This still tube carries water from a right-angle inlet body into a turning housing, at 80 bar (120 bar in test). Depths count from the body's flat face into the housing.

- The body has a female M20 x 1 thread, 13 mm deep. Its mouth has a 21 mm gland, 2 mm deep, for an 18 x 1.5 O-ring.
- The housing's cap begins at 6 mm, with a 20.5 mm hole.
- A needle thrust bearing for a 20 mm shaft lies between 8.5 and 14.25 mm. The stem pushes on its deeper face with 2.5 kN.
- A 20 mm guide bush follows from 16 to 36 mm, then two 20 x 2.5 O-rings at 40 and 46.5 mm. The housing ends at 51 mm.
- Clear passage at least 15 mm.
- The housing makes 28 turns at each pull-out.
- 2,000 a year.

Bearing, bush and seals all suit a 20 mm shaft, so the stem is 19.95 mm under all of them and reaches 52 mm deep, 1 mm past the housing. Its end tapers over 2.5 mm to slip through the O-rings uncut. It is turned from 303 and polished, because the seals rub on it.

The bore is 15 mm. The weakest section is the thread's relief, 18.6 mm across, which leaves 95 mm². At 120 bar the body pulls on it with about 4.2 kN, or 44 MPa. That relief also holds the still O-ring against the body.

A collar, 28 mm across and 5.5 mm thick, seats metal to metal on the body and closes the gland. It ends 0.5 mm from the cap, and its 24 mm flats take a spanner.

The bearing rests against a circlip in a groove 19 mm across and 1.3 mm wide. A fixed shoulder there would stop the cap and bearing from sliding on from the inner end.

The model, in CadQuery:

```python
"""Swivel stem. It screws into the body, with threadlocker, up to its collar at z = 0. An O-ring lies in the thread's relief."""

import cadquery as cq

FINE_PITCH = 1
SHAFT_END_AT = 180
PASSAGE = 15
HOUSING_D = 40
CAP_TO = 30
NOSE_D = 28
NOSE_L = 5.5
BODY_AT = 232
BODY_FLAT = 16
NOSE_AF = 24
FLATS_L = 6
HOUSING_THREAD_L = 15
CAP_WALL = 2.5
STEM_D = 20
STEM_PLAY = 0.05
STEM_THREAD_L = 10
LEAD_IN = 2.5
STEM_L = BODY_AT - BODY_FLAT - SHAFT_END_AT + HOUSING_THREAD_L + 1
THRUST_T = 3
RACE_T = 2.75
RACE_FROM = CAP_TO - CAP_WALL - THRUST_T - RACE_T
CLIP_GROOVE_D = 19
CLIP_GROOVE_W = 1.3
CLIP_GROOVE = SHAFT_END_AT + RACE_FROM - BODY_AT + BODY_FLAT


def turned(*profile):
    """A solid round Z from its (diameter, z) corners."""
    return (
        cq.Workplane("XZ")
        .polyline([(d / 2, z) for d, z in profile])
        .close()
        .revolve(360, (0, 0), (0, 1))
    )


def stud(d, pitch, length):
    """The (diameter, z) corners of a male thread on a shoulder at z = 0, with its relief and chamfer."""
    deep = round(0.7 * pitch, 1)
    root, relief = d - 2 * deep, round(1.5 * pitch)
    return [(0, 0), (root, 0), (root, relief), (d, relief), (d, length - deep), (root, length), (0, length)]


def spanner_flats(flats, top):
    """What the mill takes off two sides, down from a height."""
    return (
        cq.Workplane("XY", origin=(0, 0, top))
        .rarray(flats + 10, 1, 2, 1)
        .rect(10, HOUSING_D)
        .extrude(-FLATS_L)
    )


d = STEM_D - STEM_PLAY
clip_groove = (
    cq.Workplane("XY", origin=(0, 0, CLIP_GROOVE))
    .circle(NOSE_D / 2)
    .circle(CLIP_GROOVE_D / 2)
    .extrude(-CLIP_GROOVE_W)
)

result = (
    turned((0, 0), (NOSE_D - 2, 0), (NOSE_D, -1), (NOSE_D, -NOSE_L), (d, -NOSE_L), (d, LEAD_IN - STEM_L), (d - 1.5, -STEM_L), (0, -STEM_L))
    .cut(spanner_flats(NOSE_AF, 0))
    .union(turned(*stud(STEM_D, FINE_PITCH, STEM_THREAD_L)))
    .faces(">Z")
    .workplane(origin=(0, 0, 0))
    .hole(PASSAGE)
    .cut(clip_groove)
)
```
